- Middle ring of a wall-hung motor drive's housing. It carries the control board and keeps hands off live boards, which need air through the sides.
- Places are x/h from the housing's middle; d is depth from the wall.
- Rear housing: seam d 103, outline 180 x 310 with notched corners, screw posts ±54/±146.
- Front housing: seam d 143; screws -78/-104, -78/-44, 2/-70, 2/-44; three snap arms, 7 wide, catch in slots at d 125.2: at x ±62.2 in the top and h 35 in the right side.
- Control board: back at d 145; screws 81/16, 26/-83, 81/-83, 32.5/-30.4, 74.5/-60.4. Screwdrivers press on its terminals at h -108.
- Relay: 38 x 33 at -1.5/5.5, up to d 150.1.
- Filter: above h 31, reaching past d 143.
- Terminal bars: pitch 18, fronts at d 122.1, passing h -112.
- Power wires: eight, 16 mm², pitch 18, through the bottom at d 117.5.
- Terminal guard: a clear lid over the terminals below h -112. Its barbs catch at d 125.2, two in the bottom at x ±18 and one in a slot of each side.
- Earth plate: 40 wide, 1.5 thick, back at d 106, passing the bottom's rear edge in the middle.
- Ribbon cable: from a header 9 x 25.4 at 78/-20 on the power board, forward at x 85 to the control board, which stands over its way through the shelf.
- Charge lamp: at -79/-60 on the power board, seen through a light pipe of 3.
- Cabinet air to 50 °C; no opening may pass a 12.5 ball.
- 20,000 a year.

Ring, shelf and board posts are one injection moulding in flame-retardant PC-ABS, which insulates without a liner. 20,000 a year carry a tool with slides for the side openings.

- **Shelf:** from h -112 to 28, 2.5 thick, between the live boards and the control board. Above it the ring is open, so the filter's tall parts stand through.
- **Hood:** the relay reaches 9.6 past the shelf's back. A closed hood, 1.8 thick with 0.8 of room, covers it where a plain hole would expose it.
- **Control posts:** five take tapping screws. Two small rests at h -108 support the board where screwdrivers push.
- **Comb:** teeth under the shelf end 0.2 in front of the terminal bars and keep them from lifting.
- **Wire holes:** eight closed holes of 11, under the 12.5 ball.
- **Vents:** slots 24 x 3 in both sides let air across the boards.
- **Seams:** the rear edge is rebated over the rear housing's lip, and four screw ears clamp it.

CAD program (CadQuery, mm):

```python
"""Middle housing."""

from math import cos, radians, tan
import cadquery as cq

HALF_W = 90
HALF_H = 155
STEP_D, REAR_D, SHELF_D, FACE_D = 88, 103, 143, 190
WALL = 2.5
DRAFT = 0.5
SNUG = 0.05
PLAY = 0.2
EASY = 0.3
FRONT_NOTCH = (75.3, 142, 4)
NOTCH_LEAN, CORNER_R, EDGE_R = 5, 2, 1
INSIDE_R = 1.8
POCKET_R = 1.3
ROOT_R = 0.8
LIP_H, LIP_INSET, REBATE_INSET = 2.5, 1.35, 1.2
FAR, THROUGH = 200, 4  # how far cutters reach: past everything, through one wall
BOSS, PILOT = 6.5, 2.3  # tapping screws 2.9
LARGE_HOLE = 4
M3_BOSS = 8
M3_INSERT = 4
VENT_L, VENT_W, VENT_PITCH, ROW_PITCH = 24, 3, 6.25, 30
VENT_ROWS = [ROW_PITCH * k for k in range(4, -5, -1)]
MIDDLE_VENTS = [112.7 + VENT_PITCH * k for k in range(5)]
NOTCH_VENT_H, NOTCH_VENT_L = 146.2, 6
TOP_VENTS = [-ROW_PITCH, 0, ROW_PITCH]
SHEET = 1.5
PASTE = 0.1
MODULE_H = 17
POWER_T = 2
POWER_D = STEP_D + PASTE + MODULE_H
POWER_TOP = POWER_D + POWER_T
POLE_PITCH = 18
POLES = [POLE_PITCH * (k - 3.5) for k in range(8)]  # L1, L2, L3, PA, PB, U, V, W
RELAY_AT = (-1.5, 5.5)
RIBBON_AT = (78, -20)
CHARGE_LAMP_AT = (-79, -60)
RIBBON_X = 85
FENCE_X = (71, 72.8)
RIBBON_HEADER = (9, 25.4, 9)
RELAY = (38, 33, 43)
HOOD_ROOM, HOOD_T = 0.8, 1.8  # the shelf rises over the relay
BAR_T = 2
BLOCK_X = 73.2
SEAT = 13
BAR_TOP = POWER_TOP + SEAT + BAR_T
WIRE_HOLE = 11
WIRE_D = 117.5
GUARD_SNAPS = (-POLE_PITCH, POLE_PITCH)
GUARD_ARM = (8, 1.5, 1.1)
EARTH_D = 106
TONGUE_W = 40
HOUSING_SCREWS = [(x, h) for h in (-146, 146) for x in (-3 * POLE_PITCH, 3 * POLE_PITCH)]
SHELF_H, EAR_T, EAR_D, EAR_NECK, WEB_T = (-112, 28), 3, 8.5, 5.4, 1.8
EAR_RIB, SHELF_BOSS, SHELF_HOLE, PIP_D = ((6, 2.8), (6.8, 2)), 7.5, 5.5, 3
FRONT_SCREWS = [(-78, -104), (-78, -44), (2, -70), (2, -44)]
TOP_SNAPS = (-62.2, 62.2)
SIDE_SNAP = 35
SNAP_D = MIDDLE_VENTS[2]
SNAP_W = 7
SNAP_T = 1.4
RIB_T = 1.3
BULKHEAD_H, BULKHEAD_T, PLUG_ROOM, COMB_GAP = -20, 1.8, 1.5, (12, 8)
BAY_H = 25.4
POWER_RAILS = (-87.1, 12)
KEYPAD = (54, -18.4, 186)
PIPE_D = 3
WELLS = [(-21.5, -12), (20.5, -42)]
CONTROL_D = 145
CONTROL_SCREWS, CONTROL_RESTS = [(81, 16), (26, -83), (81, -83)], [(43.5, -108), (81, -108)]
WELL_SCREWS = [(KEYPAD[0] + u, KEYPAD[1] + v) for u, v in WELLS]
ALL = (-FAR, FAR)


def lean(depth):
    """What the draft takes off a wall over that depth."""
    return abs(depth) * tan(radians(DRAFT))


def about(middle, size):
    return middle - size / 2, middle + size / 2


def grown(span, by):
    return span[0] - by, span[1] + by


def pad(xs, ys, zs, draft=0, r=0):
    """A rectangle sketched at zs[0] and extruded to zs[1], narrowing by the draft."""
    plan = cq.Sketch().rect(abs(xs[1] - xs[0]), abs(ys[1] - ys[0]))
    if r:
        plan = plan.vertices().fillet(r).reset()
    middle = (sum(xs) / 2, sum(ys) / 2, zs[0])
    return cq.Workplane("XY", origin=middle).placeSketch(plan).extrude(zs[1] - zs[0], taper=draft)


def pegs(places, diameter, zs, draft=0):
    """Circles sketched at zs[0] and extruded to zs[1], narrowing by the draft."""
    return (
        cq.Workplane("XY", origin=(0, 0, zs[0]))
        .pushPoints(places)
        .circle(diameter / 2)
        .extrude(zs[1] - zs[0], taper=draft)
    )


def pocket(xs, ys, zs, r=0, floor_r=ROOT_R):
    """A drafted cutter from zs[0] to its floor at zs[1], which is rounded all round."""
    return pad(xs, ys, zs, DRAFT, r).faces(">Z").edges().fillet(floor_r)


def bosses(body, places, diameter, zs, radius=ROOT_R):
    """Adds drafted bosses and blends them into the face at zs[0] that they stand on."""
    roots = [cq.Vector(x, h, zs[0]) for x, h in places]
    return (
        body.union(pegs(places, diameter, zs, DRAFT))
        .edges()
        .filter(lambda e: any((e.Center() - root).Length < PLAY / 2 for root in roots))
        .fillet(radius)
    )


def outline(notch, inset, d):
    """The housing's cross-section: a rectangle whose corners are notched for the wall screws."""
    top, side = (edge - inset / cos(radians(NOTCH_LEAN)) for edge in notch[:2])
    radius = notch[2]
    slope = tan(radians(NOTCH_LEAN))
    root = (top + (HALF_H - side - HALF_W * slope) * slope) / (1 - slope**2)
    quarter = [
        (HALF_W - inset, side + inset * slope),
        (root, side + (HALF_W - root) * slope),
        (top + inset * slope, HALF_H - inset),
    ]
    half = quarter + [(-x, h) for x, h in reversed(quarter)]
    points = half + [(-x, -h) for x, h in half]
    plan = cq.Face.makeFromWires(cq.Wire.makePolygon([cq.Vector(x, h, d) for x, h in points], close=True))
    plan = plan.fillet2D(radius + inset, sorted(plan.Vertices(), key=lambda v: abs(v.X) + abs(v.Y))[:4])
    corners = [v for v in plan.Vertices() if abs(v.X) > HALF_W - inset - SNUG or abs(v.Y) > HALF_H - inset - SNUG]
    return plan.fillet2D(INSIDE_R if inset else CORNER_R, corners)


def hull(inset, ds, hs=ALL):
    """The drafted body in front of the rear seam, between two depths."""
    body = cq.Solid.extrudeLinear(outline(FRONT_NOTCH, inset, REAR_D), cq.Vector(0, 0, ds[1] - REAR_D), DRAFT)
    return cq.Workplane(obj=body).intersect(pad(ALL, hs, (ds[0], FAR)))


def side_vents(side, rows, depths):
    """Cutters for the slots of one side wall, and of the notch above it."""
    slots = (
        cq.Workplane("YZ", origin=(side * (HALF_W - THROUGH), 0, 0))
        .pushPoints([(h, d) for h in rows for d in depths])
        .rect(VENT_L, VENT_W)
        .extrude(side * (THROUGH + 1))
    )
    reach = HALF_W + THROUGH + 1 - FRONT_NOTCH[0]
    flare = 2 * reach * tan(radians(2 * DRAFT))
    short_slots = (
        cq.Workplane("YZ", origin=(side * (HALF_W + 1), 0, 0))
        .pushPoints([(NOTCH_VENT_H, d) for d in depths])
        .rect(NOTCH_VENT_L + flare, VENT_W + flare)
        .extrude(-side * reach, taper=2 * DRAFT)
    )
    return [slots, short_slots]


def top_slots(xs, depths, size):
    """Cutters for slots through the top wall."""
    return [
        cq.Workplane("XZ", origin=(0, HALF_H + 1, 0))
        .pushPoints([(x, d) for x in xs for d in depths])
        .rect(*size)
        .extrude(THROUGH + 1)
    ]


def snap_places(wide, inset):
    """Plans of the three thickenings of the front housing's wall that carry its snap arms."""
    deep = WALL + SNAP_T + lean(FACE_D - REAR_D)
    return [(about(x, wide), (HALF_H - deep, HALF_H - inset)) for x in TOP_SNAPS] + [
        ((HALF_W - deep, HALF_W - inset), about(SIDE_SNAP, wide))
    ]


def round_relay(room, foot):
    """The spans of a box with that room round the precharge relay, from a depth up."""
    return (
        *[about(middle, size + 2 * room) for middle, size in zip(RELAY_AT, RELAY)],
        (foot, POWER_TOP + RELAY[2] + room),
    )


def middle_room():
    """The room in the middle housing: open at both ends, and rounded under the shelf between them."""
    room = hull(WALL, (REAR_D, SHELF_D - WALL), SHELF_H).faces(">Z").edges("|Y").fillet(ROOT_R)
    for hs in ((-FAR, SHELF_H[0]), (SHELF_H[1], FAR)):
        room = room.union(hull(WALL, (REAR_D, SHELF_D + LIP_H), hs))
    return room


under, ear, control_screws = SHELF_D - WALL, REAR_D + LIP_H + PLAY, CONTROL_SCREWS + WELL_SCREWS

part = hull(0, (REAR_D, SHELF_D)).union(hull(LIP_INSET, (SHELF_D, SHELF_D + LIP_H), (SHELF_H[1] + 1, FAR)))
for xs, hs in snap_places(SNAP_W + 2, -1):
    part = part.cut(pad(xs, hs, (SHELF_D, SHELF_D + LIP_H)))
part = part.cut(middle_room()).cut(hull(REBATE_INSET, (REAR_D, ear)))

# a closed hood over the relay
part = part.union(pocket(*round_relay(HOOD_ROOM + HOOD_T, SHELF_D), POCKET_R + HOOD_T, ROOT_R + HOOD_T))
part = part.cut(pocket(*round_relay(HOOD_ROOM, under), POCKET_R))

# a hole for each power wire, and windows for the guard's barbs
wall = cq.Workplane("XZ", origin=(0, -HALF_H, 0))
part = part.cut(wall.pushPoints([(x, WIRE_D) for x in POLES]).circle(WIRE_HOLE / 2).extrude(-2 * WALL))
part = part.cut(
    cq.Workplane("XZ", origin=(0, -HALF_H, 0))
    .pushPoints([(x, SNAP_D) for x in GUARD_SNAPS])
    .rect(GUARD_ARM[0] + 2 * PLAY, VENT_W)
    .extrude(-2 * WALL)
)
part = part.cut(pad(about(0, TONGUE_W + 1), about(-HALF_H, 2 * THROUGH), (REAR_D, EARTH_D + SHEET + EASY), DRAFT))

# screw ears
for x, h in HOUSING_SCREWS:
    way = h / abs(h)
    part = part.union(pad(about(x, EAR_NECK), (h, (HALF_H - 1) * way), (ear, ear + EAR_T)))
    part = part.union(
        cq.Workplane("XY", origin=(x, (HALF_H - WALL) * way, ear))
        .rect(*EAR_RIB[0])
        .workplane(offset=SHELF_D - ear)
        .rect(*EAR_RIB[1])
        .loft(ruled=True)
    )
part = part.union(pegs(HOUSING_SCREWS, EAR_D, (ear + EAR_T, REAR_D), DRAFT))
part = part.cut(pegs(HOUSING_SCREWS, LARGE_HOLE, (REAR_D, ear + EAR_T), DRAFT))

# a comb under the shelf holds the bars down, with 27 of creepage from tooth to tooth
part = part.union(pad((-BLOCK_X, BLOCK_X), (SHELF_H[0], SHELF_H[0] + WEB_T), (under, BAR_TOP + PLAY), DRAFT))
part = part.edges(cq.selectors.NearestToPointSelector((0, SHELF_H[0] + WEB_T, under))).fillet(ROOT_R)
part = part.cut(
    cq.Workplane("XY", origin=(0, SHELF_H[0], BAR_TOP))
    .rarray(POLE_PITCH, 1, len(POLES) + 1, 1)
    .rect(COMB_GAP[0], 2 * THROUGH)
    .extrude(COMB_GAP[1], taper=2 * DRAFT)
)

# the ribbon's fence and way, the light pipe's hole, two ribs that locate the front housing, bosses
ribbon_way = grown(about(RIBBON_AT[1], RIBBON_HEADER[1]), PLUG_ROOM)
part = part.union(pad(FENCE_X, ribbon_way, (under, POWER_TOP + THROUGH), DRAFT))
part = part.edges(cq.selectors.NearestToPointSelector((FENCE_X[0], RIBBON_AT[1], under))).fillet(ROOT_R)
part = part.cut(pad((FENCE_X[1], RIBBON_X + PLUG_ROOM), ribbon_way, (under, SHELF_D), r=EDGE_R))
part = part.cut(pegs([CHARGE_LAMP_AT], PIPE_D, (under, SHELF_D)))
for rail, inward, end in zip(POWER_RAILS, (1, -1), (BAY_H - WALL, RELAY_AT[1] - RELAY[1] / 2 - HOOD_T)):
    part = part.union(
        pad(
            (rail + inward * PLAY / 2, rail + inward * (PLAY / 2 + RIB_T)),
            (BULKHEAD_H + BULKHEAD_T, end),
            (SHELF_D, SHELF_D + LIP_H),
            DRAFT,
        )
    )
part = bosses(part, control_screws, BOSS, (SHELF_D, CONTROL_D))
part = bosses(part, CONTROL_RESTS, PIP_D, (SHELF_D, CONTROL_D))
part = bosses(part, control_screws, BOSS, (under, under - SHELF_BOSS))
part = bosses(part, FRONT_SCREWS, M3_BOSS, (under, under - SHELF_BOSS))
part = part.cut(pegs(control_screws, PILOT, (CONTROL_D, under - SHELF_HOLE), DRAFT))
part = part.cut(pegs(FRONT_SCREWS, M3_INSERT, (SHELF_D, under - SHELF_HOLE)))

vents = side_vents(1, VENT_ROWS, MIDDLE_VENTS) + side_vents(-1, VENT_ROWS, MIDDLE_VENTS)
vents += top_slots(TOP_VENTS, MIDDLE_VENTS, (VENT_L, VENT_W))
vents += top_slots(TOP_SNAPS, [SNAP_D], (SNAP_W + 2 * PLAY, VENT_W))
for cutter in vents:
    part = part.cut(cutter)

result = part
```
